This is the base of a 178 x 50 mm car radio that slides into a dashboard sleeve; nothing may project below its underside. Datum: x from the middle, y from the front of the plastic frame, z from the underside. The frame's body ends at y 9.5 and its lower screw bosses at y 12.5, at x ±42, z 16; a cable duct of 12.8 x 5.8 mm passes at x -15, z 7. Panel drive (x ±68, y 41 and 55) and main board with CD deck (x ±40, y 54.5 and 131.5) sit at z 3.4 on M2 screws from below. The cast rear wall has M2.5 bosses ending at y 160.1, at x ±83, z 10 and 32, and its sockets need the rear open. A screwdriver must pass from behind at x ±82.5, z 43. The unit weighs 1.35 kg; 100,000 a year.

Everything hangs on this piece, so I make floor, sides and flanges from one blank. At 100,000 a year a progressive die fits, and galvanised steel needs no paint. The sheet is 0.91 mm, with an inner bend radius of one thickness and reliefs beside the front flange.

The seats are eight cones pressed 2.5 mm up from the floor, with 7 mm tops. They bring board and drive to z 3.4, and from below they sink the screw heads: a 1.6 mm head in a 2.5 mm hollow stays 0.9 mm inside the underside, so the case slides freely.

At the front, a flange 96 mm wide and 20.5 mm high takes the frame's two lower screws and has an opening 0.4 mm larger than the duct. At the rear, two flanges only 11 mm wide hold the casting and leave the middle open for its sockets. A 5 mm hole in each lets the screwdriver through.

The model, in CadQuery:

```python
"""Chassis."""

import math

import cadquery as cq

SIDES = (-1, 1)
WIDTH, HEIGHT, DEPTH = 178, 50, 161  # ISO 7736
T_CASE = 0.91
CLEAR_M2 = 2.4
CLEAR_M25 = 2.9
EMBOSS_D, EMBOSS_H = 7, 2.5
SEAT_Z = T_CASE + EMBOSS_H
FOOT_X, FOOT_YS, DECK_X, DECK_YS = 68, (41, 55), 40, (54.5, 131.5)  # screws from below
EMBOSSES = [(s * x, y) for x, ys in ((FOOT_X, FOOT_YS), (DECK_X, DECK_YS)) for y in ys for s in SIDES]
SINK_SCREWS = [(s * 83, z) for s in SIDES for z in (10, 32)]
FRAME_D = 9.5
BOSS_Y, TOP_Z = 12.5, 43  # where the plastic frame's bosses end, and the upper ones' height
TOP_SCREWS = [(s * 82.5, TOP_Z) for s in SIDES]
LOW_SCREWS = [(s * 42, 16) for s in SIDES]
FLEX_X, FLEX_Z, FLEX_W, FLEX_H, DUCT = -15, 7, 10, 3, 1.4  # the flat cable's way in


def flange(t, plane, length, reach, r=1):
    """A bend and its leg along the plane's x, which ends at reach from the corner with corners of radius r."""
    inner, outer = 2 * t - t * math.sqrt(0.5), 2 * t - 2 * t * math.sqrt(0.5)
    return (
        cq.Workplane(plane)
        .moveTo(2 * t, 0)
        .lineTo(reach, 0)
        .lineTo(reach, t)
        .lineTo(2 * t, t)
        .threePointArc((inner, inner), (t, 2 * t))
        .lineTo(0, 2 * t)
        .threePointArc((outer, outer), (2 * t, 0))
        .close()
        .extrude(length / 2, both=True)
        .edges("|Y")
        .fillet(r)
    )


def pins(d, plane, origin, points, depth):
    """Cutters for round holes, along the plane's normal."""
    return cq.Workplane(plane, origin=origin).pushPoints(points).circle(d / 2).extrude(depth)


t, front, end = T_CASE, 48, DEPTH - 2 * T_CASE
UP = (True, False, False)

# floor and side walls
chassis = (
    cq.Workplane(origin=(0, FRAME_D, 0))
    .box(WIDTH, end - FRAME_D, HEIGHT, centered=UP)
    .edges("|Y and <Z")
    .fillet(2 * t)
)
inside = (
    cq.Workplane(origin=(0, FRAME_D, t))
    .box(WIDTH - 2 * t, end - FRAME_D, HEIGHT, centered=UP)
    .edges("|Y and <Z")
    .fillet(t)
)
chassis = chassis.cut(inside)

# room for the front flange
chassis = chassis.cut(cq.Workplane().box(2 * front, BOSS_Y + 2 * t, t, centered=UP))
relief = cq.Workplane().box(2, BOSS_Y + 4 * t, t, centered=UP).edges("|Z").fillet(0.9)
for s in SIDES:
    chassis = chassis.cut(relief.translate((s * (front + 1), 0, 0)))  # bend relief

# rear flanges and front flange
for s in SIDES:
    corner = cq.Plane((s * WIDTH / 2, DEPTH, HEIGHT / 2 + 1.6), (-s, 0, 0), (0, 0, s))
    chassis = chassis.union(flange(t, corner, HEIGHT - 4.8, 11))
chassis = chassis.union(flange(t, cq.Plane((0, BOSS_Y, 0), (0, 0, 1), (-1, 0, 0)), 2 * front, 20.5))

duct = (
    cq.Workplane("XZ", origin=(FLEX_X, BOSS_Y, FLEX_Z))
    .rect(FLEX_W + 2 * DUCT + 0.4, FLEX_H + 2 * DUCT + 0.4)
    .extrude(-t)
    .edges("|Y")
    .fillet(2)
)
chassis = chassis.cut(duct).cut(pins(CLEAR_M2, "XZ", (0, BOSS_Y, 0), LOW_SCREWS, -t))

# embosses
cone = cq.Solid.makeCone(EMBOSS_D / 2 + EMBOSS_H, EMBOSS_D / 2, EMBOSS_H)
cones = cq.Workplane().pushPoints(EMBOSSES).eachpoint(lambda loc: cone.moved(loc), True)
chassis = chassis.union(cones.translate((0, 0, t))).cut(cones)

chassis = chassis.cut(pins(CLEAR_M2, "XY", (0, 0, SEAT_Z), EMBOSSES, -2))
chassis = chassis.cut(pins(CLEAR_M25, "XZ", (0, DEPTH, 0), SINK_SCREWS, 2))
chassis = chassis.cut(pins(5, "XZ", (0, DEPTH, 0), TOP_SCREWS, 2))  # the driver's way to the plastic frame's upper screws

result = chassis
```
